- Holds at least 15 litres of water-based coolant for a band saw, and carries the pump. 1,200 a year.
- It stands on a flat steel deck in the cabinet, and is drawn out at the back for monthly cleaning.
- Datum: the deck's top at the saw's middle; x right, y to the back, z up.
- Coolant falls from a 45 mm pipe at x 213, y -15, which ends at z 179.
- The pump hangs in at x -60, y 110. Its body is 88 mm across and reaches 150 below its flange. The flange is 112 square, with four M6 screws on a 90 mm square. Mass 2.6 kg.
- Fine chips settle on the floor and must not reach the pump's inlet.
- Room: x from -285 to 285, y from -160 to 250, z up to 175; only the pump may stand higher.

A closed box with two openings suits rotational moulding: it comes out hollow in one piece, without a seam to leak, from a mould that is cheap enough for 1,200 a year. HDPE stands up to coolant and does not rust.

- **Volume:** outside it is 420 x 300 x 170 mm with 3 mm walls. Inside that is about 411 x 291 x 164 = 19.6 litres, a little less with corners and ribs.
- **Height:** 170 mm passes 9 mm under the drain pipe, so the tank slides out without touching it. At least 17 mm stays free under the pump for chips.
- **Mould:** the walls taper 2 degrees both ways from half height, where the mould parts.
- **Ribs:** two grooves in each, 4 mm deep, stiffen floor and roof. They keep clear of both openings.
- **Openings:** they are milled afterwards, 92 mm for the pump's body and 60 mm under the pipe. Four 9 mm holes take threaded inserts, since 3 mm of HDPE would not hold an M6 thread.

The part in build123d (millimetres):

```python
"""Tank."""

from math import atan2, cos, degrees, dist, pi, radians, sin, tan
from build123d import *

DRAFT = 1
DRAIN = (213, -15)
PUMP = (-60, 110)
TANK_X, TANK_Y, TANK_H, TANK_WALL, TANK_RIBS = (-150, 270), (-80, 220), 170, 3, (30, 150)
TANK_MOUTHS = [(PUMP, 92), (DRAIN, 60)]
PUMP_SCREWS = [(i * 45, j * 45) for i in (-1, 1) for j in (-1, 1)]
X = (1, 0, 0)
Y = (0, 1, 0)
Z = (0, 0, 1)
NZ = (0, 0, -1)
CUT = Mode.SUBTRACT
HERE = Location()


def point(frame, *p):
    return list((frame * Pos(*p)).position)


def way(frame, v):
    return list(Vector(point(frame, *v)) - frame.position)


def polar(r, angle, centre=(0, 0)):
    return centre[0] + r * cos(radians(angle)), centre[1] + r * sin(radians(angle))


def several(items):
    return items if isinstance(items, list) else [items]


def across(axis, at):
    return {X: Plane.YZ.offset(at), Y: Plane.XZ.offset(-at), Z: Plane.XY.offset(at)}[axis].location


def rounded(a, b, c):
    """Start, middle and end of the arc at corner b of the path a, b, c; a sharp corner gives one point."""
    turn = shifted(a, b, c, 0)[1]
    if not any(b[2:]) or abs(turn) < 1e-6:
        return [b[:2]]
    radius = b[2] if turn > 0 else -b[2]
    centre, heading = shifted(a, b, c, radius)[0], atan2(b[1] - a[1], b[0] - a[0])
    return [polar(radius, degrees(heading + turn * k / 2) - 90, centre) for k in range(3)]


def outline(corners):
    """A sketch through corners (a, b) or (a, b, radius)."""
    bends = [rounded(*three) for three in zip(corners[-1:] + corners, corners, corners[1:] + corners)]
    with BuildSketch() as sketch:
        with BuildLine():
            arcs = [ThreePointArc(*bend, mode=Mode.PRIVATE) for bend in bends if len(bend) > 1]
            lines = [Line(a[-1], b[0], mode=Mode.PRIVATE) for a, b in zip(bends, bends[1:] + bends) if dist(a[-1], b[0]) > 1e-6]
        make_face([edge for curve in lines + arcs for edge in curve.edges()])
    return sketch.sketch


def oblong(a0, a1, b0, b1, radius=0):
    return [(a0, b0, radius), (a1, b0, radius), (a1, b1, radius), (a0, b1, radius)]


def shifted(a, b, c, by):
    """Corner b of the path a, b, c, moved so that both legs lie further left."""
    first, second = atan2(b[1] - a[1], b[0] - a[0]), atan2(c[1] - b[1], c[0] - b[0])
    first, second = (second if a == b else first), (first if b == c else second)
    turn = (second - first + pi) % (2 * pi) - pi
    return polar(by / cos(turn / 2), degrees(first + turn / 2) + 90, b), turn


def inset(corners, by, least=1):
    """An anticlockwise outline, made smaller all round."""
    moved = []
    for a, b, c in zip(corners[-1:] + corners, corners, corners[1:] + corners):
        corner, turn = shifted(a, b, c, by)
        moved.append((*corner, max(b[2] - (by if turn > 0 else -by), least) if any(b[2:]) else 0))
    return moved


def prism(axis, corners, lo, hi, mode=Mode.ADD, at=HERE):
    extrude(at * across(axis, lo) * outline(corners), hi - lo, dir=way(at, axis), mode=mode)


def boss(axis, centres, d, lo, hi, mode=Mode.ADD, at=HERE):
    with Locations(*[at * across(axis, (lo + hi) / 2) * Pos(*c) for c in several(centres)]):
        Cylinder(d / 2, hi - lo, mode=mode)


def hole(axis, centres, d, lo, hi, at=HERE):
    boss(axis, centres, d, lo, hi, CUT, at)


def rim(part, axis, end):
    """The edges round the last (-1) or first (0) face along an axis."""
    return part.faces().filter_by(axis).sort_by(axis)[end].outer_wire().edges()


def drafted(axis, corners, wide, narrow, radius=0, mode=Mode.ADD, at=HERE, draft=DRAFT):
    """A cast prism that tapers from its anticlockwise outline at wide; its narrow end is rounded."""
    with BuildPart() as lump:
        end = inset(corners, abs(narrow - wide) * tan(radians(draft)))
        loft([across(axis, wide) * outline(corners), across(axis, narrow) * outline(end)], ruled=True)
        if radius:
            fillet(rim(lump, Axis((0, 0, 0), axis), -1 if narrow > wide else 0), radius)
    add([place * lump.part for place in several(at)], mode=mode)


def tank_body(wall=0):
    """The tank's shape, wall inside its skin: parted at half height; two sunk ribs stiffen floor and roof."""
    rib = inset([(-30, -8), (30, -8), (30, 0), (18, 0, 10), (10, 4, 10), (-10, 4, 10), (-18, 0, 10), (-30, 0)], -wall)
    with BuildPart() as part:
        for end, up in ((0, Z), (TANK_H, NZ)):
            drafted(Z, inset(oblong(*TANK_X, *TANK_Y, 25), wall), TANK_H / 2, end + up[2] * wall, 12 - wall, draft=2)
            for x in TANK_RIBS:
                prism(Y, [(x + a, end + up[2] * b, radius) for a, b, radius in rib], *TANK_Y, CUT)
    return part.part


with BuildPart() as part:
    add(tank_body())
    add(tank_body(TANK_WALL), mode=CUT)
    for centre, d in TANK_MOUTHS:
        hole(Z, centre, d, TANK_H - TANK_WALL, TANK_H)
    hole(Z, PUMP_SCREWS, 9, TANK_H - TANK_WALL, TANK_H, Pos(*PUMP))

result = part.part
```
